Sewn on the chest of a work harness, this piece holds a clear film over an identity card.

- The film is 108 × 78 mm and 0.5 mm thick, with 6 mm corners. It lies flat on the harness cloth.
- Two things are sewn on the same cloth beside it. On the wearer's right is the frame of a zip, 2 mm from this piece. On the left is a chest strap 1.5 mm thick, which leans outward toward the top; level with this piece's lower edge, the strap begins 59 mm from the film's centre.
- The card behind it measures 86 × 54 mm, on the same centre, and must be visible in full, even if it slips 2 mm.
- The film's edge has to be covered, and held on all four sides by sewing.
- It must bend with the chest and not fray, although it is brushed by sleeves and loads all day.
- The harness is built 30 times a year, with one of these on each.

The opening comes from the card: 92 × 62 mm shows all of it, with 3 mm to spare at the sides and 4 mm above and below. The outside comes from the film: 114 × 84 mm reaches 3 mm past its edge all round, so no film edge is left open to catch a sleeve.

Between the two lies a border 11 mm wide, of which 8 mm lap the film. That is enough for a seam that catches film and cloth together. The outer corners are 9 mm, the film's 6 plus the 3 mm margin, so the overlap stays even round the bend. The inner corners are 3 mm.

It is cut in one piece from 1.5 mm synthetic fabric. Four strips would need joints at the corners. The laser fuses both edges against fraying.

With 11 mm left to the zip's frame, the piece would not clear the chest strap: its lower left corner, as the wearer sees it, would lap the strap by 6 mm, and the film's corner by 3 mm, so neither would lie flat there. Film and frame are therefore marked out and sewn on 9 mm nearer the zip, which leaves 2 mm to the zip's frame and nearly 3 mm to the strap. The move changes no shape: the model shows only the frame, about its own centre.

The model, in CadQuery:

```python
"""Window frame."""

import cadquery as cq

WEB_T = 1.5


def window_frame():
    """Sewn on with the film, 2 from the zip's frame, so that both clear the chest strap."""
    frame = cq.Workplane("XY").rect(114, 84).extrude(WEB_T).edges("|Z").fillet(9)
    window = cq.Workplane("XY").rect(92, 62).extrude(WEB_T).edges("|Z").fillet(3)
    return frame.cut(window)


result = window_frame()
```
